This piece holds the supply connections of a laboratory incubator. It stands on the cabinet's back panel, and its face shows through a window in the side of a sheet-metal cover.

Heights are from the floor, distances out are from the back panel, and x is from the cabinet's middle. The cover's side wall has its inner face at x = 202. Its window runs from 212 to 430 high and from the back panel to 58 mm out. The back panel has M4 nuts at x = 186, 213 and 428 high.

All fittings point sideways and sit 36 mm out:
- gas barb with M10 x 1 thread, 408 high
- lamp starter, snap-in for a 22 mm hole, 294 high
- fuse holder, snap-in for a 13 mm hole, 265 high
- M16 cord gland, 232 high

The snap-in parts suit sheet of 1.5 mm. Pushing a hose onto the barb takes up to 60 N. Mains parts lie behind, so no gap may remain round the window. Indoors, 2,000 a year.

Every fitting wants a flat wall at a right angle to the back panel, so the piece is an angle: one sheet with one fold. It is laser cut from galvanised steel, which needs no paint here. The 1.5 mm thickness is what the snap-in parts hold on to.

The wall stands 0.5 mm inside the cover. It is 232 mm tall and reaches 61 mm out, so it laps the window by 7 mm at top and bottom and by 3 mm at the free edge. That closes the way to the mains parts.

A 24 mm foot takes the two M4 screws. It points inward, under the cover.

A 60 N push on the barb, 36 mm from the fold, makes 2,160 N mm. Spread over 65 mm of the fold, that is about 90 MPa, below the steel's yield.

The holes are 10.2, 22, 13 and 16.2 mm. A spare 4 mm hole sits below the barb.

The part in build123d (millimetres):

```python
"""Inlet panel."""

from build123d import *

COVER_X = (-325, 202)
INLET_Z = (212, 430)
WINDOW_Y = -58
PANEL_T = 1.5
INLET_Y, GAS_Z, SPARE_Z, STARTER_Z, FUSE_Z, GLAND_Z = -36, 408, 374, 294, 265, 232
INLET_FACE = COVER_X[1] - 0.5
PANEL_SCREWS = ([(186, 213), (186, 428)], [(-309, 540), (-309, 674)])
AXES = {"x": (1, 0, 0), "y": (0, 1, 0), "z": (0, 0, 1)}
CUT = Mode.SUBTRACT


def across(axis, at):
    return {"x": Plane.YZ.offset(at), "y": Plane.XZ.offset(-at), "z": Plane.XY.offset(at)}[axis]


def prism(axis, span, sketch, mode=Mode.ADD):
    with BuildPart() as body:
        with BuildSketch(across(axis, span[0])):
            add(sketch)
        extrude(amount=span[1] - span[0], dir=AXES[axis])
    add(body.part, mode=mode)


def shape(kind, places, *sizes, **words):
    """A sketch of one figure at several places."""
    with BuildSketch() as sketch:
        with Locations(*places):
            kind(*sizes, **words)
    return sketch.sketch


def outline(points):
    with BuildSketch() as sketch:
        with BuildLine():
            Polyline(*points, close=True)
        make_face()
    return sketch.sketch


def rod(axis, span, d, places=((0, 0),), mode=Mode.ADD):
    prism(axis, span, shape(Circle, places, d / 2), mode)


def drill(axis, span, d, places=((0, 0),)):
    rod(axis, span, d, places, CUT)


def folded(axis, span, t, path):
    """Folded sheet, lying to the left of the path; the inside radius is one thickness."""
    near = [Vector(p) for p in path]
    left = [(b - a).normalized().rotate(Axis.Z, 90) for a, b in zip(near, near[1:])]
    far = [p + (m + n) * t / (1 + m.dot(n)) for p, m, n in zip(near, left[:1] + left, left + left[-1:])]
    bends = [(p, q) if m.cross(n).Z > 0 else (q, p) for p, q, m, n in zip(near[1:], far[1:], left, left[1:])]
    with BuildSketch() as section:
        add(outline(near + far[::-1]))
        for outer, inner in bends:
            fillet(section.vertices().sort_by_distance(outer)[0], 2 * t)
            fillet(section.vertices().sort_by_distance(inner)[0], t)
    prism(axis, span, section.sketch)


web = (INLET_FACE - PANEL_T, INLET_FACE)
with BuildPart() as panel:
    folded("z", (INLET_Z[0] - 7, INLET_Z[1] + 7), PANEL_T, [(INLET_FACE, WINDOW_Y - 3), (INLET_FACE, 0), (INLET_FACE - 24, 0)])
    drill("y", (-PANEL_T, 0), 4.5, PANEL_SCREWS[0])
    for d, z in ((10.2, GAS_Z), (4, SPARE_Z), (22, STARTER_Z), (13, FUSE_Z), (16.2, GLAND_Z)):
        drill("x", web, d, [(INLET_Y, z)])

result = panel.part
```
